Six tines hinge round a steel drum, each between two upright lugs. When a tip is knocked sideways, 10 kN of thrust reaches one lug at the hinge axis and tries to bend it over. Design the tie between the lugs of neighbouring tines.

- Drum: outside radius 420 mm.
- Tine planes: 60° apart. The lug faces that look at each other are 126.4 mm aside of their tine planes.
- Hinge axes: radius 605 mm. Lugs reach from 150 mm below this height to 110 mm above it.
- A round boss, 150 mm in diameter, stands 15.6 mm proud of each of these faces, centred on the hinge axis.
- Ties go above and below the boss: two in each of six gaps, 360 a year.

The gap between two lugs is a wedge that opens outward at 60°, closed on the inside by the drum. A flat plate of exactly that shape ties all three together: two straight sides along the lugs and a hollow of 420 mm radius against the drum. A lug pushed sideways then loads the plate in its own plane, where it is stiff, and no longer bends alone from its root.

The outer edge is straight, 575 mm from the grab's centre. Its corners reach almost to the hinge axis, where the thrust arrives.

The plate is 19.05 mm thick. Centred 95 mm above or below the axis, it clears the 75 mm radius of the boss by 10 mm and stays within the lug's height.

It is laser-cut from S355 with no holes or bends, and both faces are alike, so it can't be fitted wrongly.

The part in FreeCAD (millimetres):

```python
"""Ring plate. Ties the hinge lugs of two neighbouring tines to each other and to the drum."""

import math
import FreeCAD as App
import Part
from FreeCAD import Vector


def sin(degrees):
    return math.sin(math.radians(degrees))


def tan(degrees):
    return math.tan(math.radians(degrees))


T19 = 19.05
T25 = 25.4
TINES = 6
STEP = 360 / TINES
DRUM_R = 420
FORK = 101
RING_PLATE_OUT = 575

apex = (FORK + T25) / sin(STEP / 2)
half = (RING_PLATE_OUT - apex) * tan(STEP / 2)
outline = Part.makePolygon([
    Vector(apex, 0, -T19 / 2),
    Vector(RING_PLATE_OUT, -half, -T19 / 2),
    Vector(RING_PLATE_OUT, half, -T19 / 2),
    Vector(apex, 0, -T19 / 2),
])
plate = Part.Face(outline).extrude(Vector(0, 0, T19))

drum = Part.makeCylinder(DRUM_R, 2 * T19, Vector(0, 0, -T19))
drum.rotate(Vector(0, 0, 0), Vector(0, 0, 1), 180)  # keeps the cylinder's seam off the plate

result = plate.cut(drum).removeSplitter()
Part.show(result)
```
